- The fixed internal gear of a planetary joint motor; 1,500 a year.
- Datum: the housing shoulder that it seats on, and the axis. Depths run rearwards.
- Housing bore: 36.90 mm from depth 0 to 9.0, opening to 37.0 at 9.4.
- Shoulder: four notches at 45°, 135°, 225° and 315°, 8.1 mm wide, out to radius 18.3, with 1.65 mm corners. A bearing closes them 2.3 mm in front of the datum.
- Three planets: 36 teeth, module 0.4, 20°, shift −0.5, tips 14.8 mm across. Centres at radius 9.6, faces from depth 1.65 to 9.65.
- Behind: a shim ring, 35 mm inside, at depth 9.7. It passes on 225 N of axial load.
- Torque: 13 N m at peak, either way.
- Greased; planets are slid in from the rear.

A 36-tooth planet at radius 9.6 needs a pitch radius of 9.6 + 7.2 = 16.8 mm, so the ring has 84 teeth. Each planet presses with 13 / (3 × 0.0168) = 260 N. Heat-treated 42CrMo4 takes that without hardening after cutting, which would distort a wall of 1.34 mm over the roots.

The ring is turned from tube and broached. In front of the teeth the bore opens to 34.3 mm, just past the roots, so only 8.1 mm of length is toothed. A 0.4 mm lead-in at the rear helps the planets in.

The outside is 36.88 mm, for a bond in the 36.90 mm bore. Over 8 mm of length, 13 N m gives 0.8 MPa of shear. Four milled lugs, 8 mm wide, enter the notches as a backup. They are 1.9 mm long and stop 0.4 mm short of the bearing.

CAD program (CadQuery, mm):

```python
"""Ring gear. z runs forward along the axis; the housing shoulder, the brief's datum, is at z = -4.3."""

from math import acos, cos, degrees, hypot, pi, radians, sin, tan
import cadquery as cq

EDGE = 0.3
RING_SEAT_R = 18.45
SHOULDER_Z = -4.3
MILL_CORNER = 1.6
FRONT_BEARING = (4, 11, 4)
FIT = 0.005  # radial; the ring's outside is two of these inside its seat, for the bond
END_SHIM = (35, 36.9, 0.3)  # the shim ring behind: inside, outside, nominal thickness; chosen at assembly to take up the bearings' end play
FLOOR_Z = -1
LIP_T = 0.6
FRONT_BEARING_Z = FLOOR_Z - FRONT_BEARING[2]
CHEEK_Z, POST_Z = FRONT_BEARING_Z - LIP_T, -14.3
SHIM = (4.1, 10, 0.3)
MODULE, PRESSURE_ANGLE, SHIFT, THINNING = 0.4, 20, 0.5, 0.016
RING_TEETH = 84
RING_TIP_R, RING_ROOT_R, RING_COLLAR_R, RING_R = 16.3, 17.1, 17.15, RING_SEAT_R - 2 * FIT
TOOTH_LEAD = 0.4
RING_FRONT_Z, RING_REAR_Z = CHEEK_Z - SHIM[2], POST_Z + END_SHIM[2]
KEY_R = 18.25
KEY_W = 8
KEY_Z = -2.4
KEY_ANGLES = (45, 135, 225, 315)
RING_OUTSIDE = [(KEY_R, SHOULDER_Z), (KEY_R, SHOULDER_Z - 0.3), (RING_R, SHOULDER_Z - 1), (RING_R, RING_REAR_Z)]
RING_BORE = [
    (RING_COLLAR_R, SHOULDER_Z),
    (RING_COLLAR_R, RING_FRONT_Z),
    (RING_TIP_R, RING_FRONT_Z),
    (RING_TIP_R, RING_REAR_Z + TOOTH_LEAD),
    (RING_TIP_R + TOOTH_LEAD, RING_REAR_Z),
]


def polar(r, angle):
    return (r * cos(radians(angle)), r * sin(radians(angle)))


def tooth_half_angle(r, teeth, shift, thinning):
    """Half the angle, in degrees, that an involute tooth fills at radius r."""
    pressure = radians(PRESSURE_ANGLE)
    pitch_r = MODULE * teeth / 2
    roll = acos(min(1, pitch_r * cos(pressure) / r))
    thickness = MODULE * (pi / 2 + 2 * shift * tan(pressure)) - thinning
    return degrees(thickness / 2 / pitch_r + tan(pressure) - pressure - tan(roll) + roll)


def ring_gaps():
    """The ring gear's bore and tooth gaps, which have the outline of involute teeth."""
    radii = (RING_TIP_R, (2 * RING_TIP_R + RING_ROOT_R) / 3, RING_ROOT_R)
    foot, middle, tip = [tooth_half_angle(r, RING_TEETH, -SHIFT, -THINNING) for r in radii]
    pitch = 360 / RING_TEETH
    first = pitch / 2
    outline = cq.Workplane("XY", origin=(0, 0, RING_REAR_Z)).moveTo(*polar(radii[0], first - foot))
    for k in range(RING_TEETH):
        a = first + k * pitch
        outline = (
            outline
            .threePointArc(polar(radii[1], a - middle), polar(radii[2], a - tip))
            .threePointArc(polar(radii[2], a), polar(radii[2], a + tip))
            .threePointArc(polar(radii[1], a + middle), polar(radii[0], a + foot))
            .threePointArc(polar(radii[0], a + pitch / 2), polar(radii[0], a + pitch - foot))
        )
    return outline.close().extrude(RING_FRONT_Z - RING_REAR_Z)


ring = (
    cq.Workplane("XZ")
    .polyline([*RING_OUTSIDE, *RING_BORE[::-1]])
    .close()
    .revolve(360, (0, 0, 0), (0, 1, 0))
    .cut(ring_gaps())
)

shoulder = cq.Workplane("XY", origin=(0, 0, SHOULDER_Z))
lugs = (
    shoulder
    .polarArray(KEY_R, KEY_ANGLES[0], 360, len(KEY_ANGLES))
    .rect(12, KEY_W)
    .extrude(KEY_Z - SHOULDER_Z)
    .intersect(cq.Workplane("XY", origin=(0, 0, SHOULDER_Z)).circle(KEY_R).extrude(KEY_Z - SHOULDER_Z))
    .edges("|Z")
    .filter(lambda e: hypot(e.Center().x, e.Center().y) > RING_COLLAR_R)
    .fillet(MILL_CORNER)
    .faces(">Z")
    .edges()
    .chamfer(EDGE)
    .cut(cq.Workplane("XY").circle(RING_COLLAR_R).extrude(SHOULDER_Z))
)

result = ring.union(lugs)
```
